This plate turns 18° clockwise about an 8.9 mm pivot, on a shim 10 mm across, to release a wheelchair's brake by pressing down two 4 mm domed pins; 10,000 a year. Take the pivot axis, the plate's underside and the lever's direction as zero: the pins stand 26 mm out at -9° and 171°, 0.18 mm above the underside while the brake is on and up to 0.3 mm more as it wears, must end flush, and push up with 190 N together, while the pivot's flange holds the plate down 3.8 mm above the underside. The hand lever, 12 mm wide, is fixed by an M4 screw at 39 mm and a 3 mm pin at 45.5 mm and brings 60 N at 63 mm, two ball plungers (6 mm body, 6.5 x 1 mm collar below) sit 18 mm out on the lever's line, and stop pins and a switch touch the long edges 9 mm from that line.

The pins must go down 0.18 mm and stay there, so the underside gets two ramps of 5 degrees that end on the flat face. Each is a groove 6 mm wide and 0.5 mm deep, which leaves the pin free while the brake is on, even after 0.3 mm of wear. The ramp ends before the pin does, so the pin rests on the flat and cannot drive the lever back.

The plate is 3.8 mm thick, 18 mm wide and 77 mm long, with a tail for the second pin. Across the 9 mm pivot bore, a pin's 95 N at 26 mm gives about 114 MPa, and the plungers add a little.

Holes for the plungers are 6 mm, with a recess for their collars. A slot in the end takes the lever's pin and so fixes its angle. A chamfer under the bore clears the shim.

It is stamped from 16MnCr5 and the ramps are milled. It is then carbonitrided against wear, and both faces are ground, since they set the lift.

The model, in CadQuery:

```python
"""Release tab."""

import math
import cadquery as cq

CLEARANCE = {3: 3.4, 4: 4.5, 5: 5.5, 6: 6.6, 8: 9}  # holes for screws
SWING = 18
POST_R = 26
RAMP_W, RAMP_DEPTH, RAMP_ANGLE, RAMP_CREST = 6, 0.5, 5, 2.3  # cams under the tab; cams, pivot and detents get MoS2 paste
PIVOT_D = 9
SHIM_ROOM = 10.8
TAB_T, TAB_W, TAB_END, TAB_TAIL = 3.8, 18, 47, 30
DETENT_R = 18
DETENT_D = 6
DETENT_RECESS = (6.7, 1.1)
DRILL_POINT = 118
LEVER_SCREW_R = 39
LEVER_PIN_R = 45.5
LEVER_PIN_D = 3


def tan(angle):
    return math.tan(math.radians(angle))


DETENTS = [(DETENT_R, 0), (-DETENT_R, 0)]


def blind(d, depth):
    """A drilled hole, with the drill's point beyond its end."""
    return (
        cq.Workplane("XZ")
        .polyline([(0, 0), (d / 2, 0), (d / 2, depth), (0, depth + d / 2 / tan(DRILL_POINT / 2))])
        .close()
        .revolve(360, (0, 0), (0, 1))
    )


RAMP_X, RAMP_RUN = POST_R * math.cos(math.radians(SWING / 2)), RAMP_DEPTH / tan(RAMP_ANGLE)
RAMP_Y = (-(TAB_W + RAMP_W) / 2 - 1, RAMP_CREST - RAMP_W / 2 - RAMP_RUN, RAMP_CREST - RAMP_W / 2)  # centres of the groove's round ends: outside the tab, at the ramp's foot, at its crest


def ramp():
    """A groove from the tab's edge whose floor rises to the face; the pin's dome stands free in it while the brake is on, through 0.3 of wear."""
    edge, foot, crest = RAMP_Y
    return (
        cq.Workplane("XY")
        .moveTo(RAMP_X, (edge + crest) / 2)
        .slot2D(crest - edge + RAMP_W, RAMP_W, 90)
        .workplane(offset=RAMP_DEPTH)
        .moveTo(RAMP_X, (edge + foot) / 2)
        .slot2D(foot - edge + RAMP_W, RAMP_W, 90)
        .loft(ruled=True)
    )


slot_start, slot_end = LEVER_PIN_R - LEVER_PIN_D / 2 - 0.1, TAB_END + 5
lever_slot = (
    cq.Workplane("XY")
    .moveTo((slot_start + slot_end) / 2, 0)
    .slot2D(slot_end - slot_start, LEVER_PIN_D + 0.2)
    .extrude(TAB_T)
)

tab = (
    cq.Workplane("XY", origin=((TAB_END - TAB_TAIL) / 2, 0, 0))
    .box(TAB_END + TAB_TAIL, TAB_W, TAB_T, centered=(True, True, False))
    .edges("|Z")
    .fillet(2)
    .cut(lever_slot)  # clocks the lever
    .faces("<Z")
    .workplane(origin=(0, 0, 0))
    .cskHole(PIVOT_D, SHIM_ROOM, 90)
    .pushPoints([(LEVER_SCREW_R, 0)])
    .hole(CLEARANCE[4])
    .pushPoints(DETENTS)
    .hole(DETENT_D)
)

cam = ramp()
tab = tab.cut(cam).cut(cam.rotate((0, 0, 0), (0, 0, 1), 180))

recess = blind(*DETENT_RECESS)
for x, y in DETENTS:
    tab = tab.cut(recess.translate((x, y, 0)))

result = tab
```
